Body of a camera pod on an inspection robot, open at both ends. Datum: tilt axis at the pod's mid-width; x ahead, y toward the head, z up; mm.

- The pod is 90 wide and 100 high.
- End plates' inner faces lie at x −80 and 108. Each has four M4 screws at y ±39, z ±44, and seals on a gasket 1.2 thick when squeezed.
- A shaft of 17 enters at y 45 on the tilt axis. A collar inside that wall clamps it, held by M4 screws at (x, z) = (15, −13), (−15, −13), (15, 4).
- A camera on a bracket 68 wide slides in from the front.
- The other side needs a hand opening of at least 90 × 50. Its lid has M3 screws at x 0 and ±58, z 0 and ±34, none at the middle.
- Mass with camera: about 2 kg.
- IP54, wet coal dust; 300 a year.

The same section runs from end to end, and 300 a year, about 56 m of profile, can bear the cost of a die. It is a porthole die with five cores, one for the inside and one for the screw port in each corner. So the shell is extruded in 6063 aluminium, sawn, and faced at both ends to a length of 185.6. That leaves exactly the room of the two squeezed gaskets.

The walls are 2.5 thick. In each corner the section thickens round a 3.3 mm port, which is the core hole for M4. The ports need no drilling, only tapping 11 deep at each end. Between the corners 69 mm stay free, so the 68 mm bracket slides through.

Apart from the ends, only the two side walls are milled. The inner one gets a 17.2 hole for the shaft and three holes for the collar's screws. The outer one gets an opening of 96 × 56 with corners of radius 8, and eight 4.2 mm holes for M3 clinch nuts, because the wall is too thin for a lasting thread. The nuts still fit between the corner ports.

The part in FreeCAD (millimetres):

```python
"""Pod shell. The shaft comes in through the +Y wall; the other has a service opening."""

import FreeCAD as App
import Part
from FreeCAD import Vector

CLEAR = {2: 2.4, 3: 3.4, 4: 4.5, 5: 5.5, 6: 6.6, 8: 9}  # clearance holes, ISO 273
PITCH = {2: 0.4, 3: 0.5, 4: 0.7, 5: 0.8, 6: 1, 8: 1.25, 10: 1.5, 12: 1.75}
POD_W = 90
POD_H = 100
POD_R = 5
POD_WALL = 2.5
POD_FRONT, POD_REAR, FACE_T, BACK_T = 118, -86, 10, 6
POD_SEAL_GAP = 1.2
SHELL_X = (POD_REAR + BACK_T + POD_SEAL_GAP, POD_FRONT - FACE_T - POD_SEAL_GAP)
POD_SCREWS = [(a * (POD_W / 2 - 6), b * (POD_H / 2 - 6)) for a in (-1, 1) for b in (-1, 1)]
LID_SCREWS, SERVICE_L, SERVICE_H = [(a * 58, b * 34) for a in (-1, 0, 1) for b in (-1, 0, 1) if a or b], 96, 56
CLAMP_SCREWS = [(15, -13), (-15, -13), (15, 4)]
X = Vector(1, 0, 0)
Y = Vector(0, 1, 0)
SIDES = (-1, 1)


def edges_along(shape, way):
    """The straight edges parallel to a way."""
    return [e for e in shape.Edges if isinstance(e.Curve, Part.Line) and abs(e.Curve.Direction.dot(way)) > 0.99]


def rounded_box(length, width, height, centre, r, way):
    """A box about a centre, with its edges along a way rounded."""
    box = Part.makeBox(length, width, height, centre - Vector(length / 2, width / 2, height / 2))
    return box.makeFillet(r, edges_along(box, way))


def sink(d, depth, point, way):
    """A hole's cylinder, from a point down against a way."""
    return Part.makeCylinder(d / 2, depth, point, way * -1)


CLINCH_HOLE = {3: 4.2, 4: 5.4, 5: 6.4}
SHAFT_WAY = 17.2


def pod_body(port):
    """The pods' profile in YZ over the shell's length, with a screw port in each corner."""
    length = SHELL_X[1] - SHELL_X[0]
    mid = (SHELL_X[0] + SHELL_X[1]) / 2
    room_w, room_h = POD_W - 2 * POD_WALL, POD_H - 2 * POD_WALL
    room = Part.makeBox(length, room_w, room_h, Vector(SHELL_X[0], -room_w / 2, -room_h / 2))
    room = room.cut([
        rounded_box(length, 21, 21, Vector(mid, a * POD_W / 2, b * POD_H / 2), 4.5, X)
        for a in SIDES for b in SIDES
    ]).Solids[0]
    corners = []
    for e in edges_along(room, X):
        c = e.CenterOfMass
        if max(abs(c.y) - POD_W / 2, abs(c.z) - POD_H / 2) > -POD_WALL - 0.1:
            corners.append(e)
    room = room.makeFillet(2, corners)
    body = rounded_box(length, POD_W, POD_H, Vector(mid, 0, 0), POD_R, X).cut(room)
    return body.cut([Part.makeCylinder(port / 2, length, Vector(SHELL_X[0], y, z), X) for y, z in POD_SCREWS])


shell = pod_body(4 - PITCH[4])
shell = shell.cut([sink(4, 11, Vector(x, y, z), X * s) for s, x in zip(SIDES, SHELL_X) for y, z in POD_SCREWS])

shaft_side = [sink(SHAFT_WAY, POD_WALL, Vector(0, POD_W / 2, 0), Y)]
shaft_side += [sink(CLEAR[4], POD_WALL, Vector(x, POD_W / 2, z), Y) for x, z in CLAMP_SCREWS]
shell = shell.cut(shaft_side)

service_side = [rounded_box(SERVICE_L, POD_WALL, SERVICE_H, Vector(0, (POD_WALL - POD_W) / 2, 0), 8, Y)]
service_side += [sink(CLINCH_HOLE[3], POD_WALL, Vector(x, -POD_W / 2, z), Y * -1) for x, z in LID_SCREWS]
shell = shell.cut(service_side)

result = shell
Part.show(result)
```
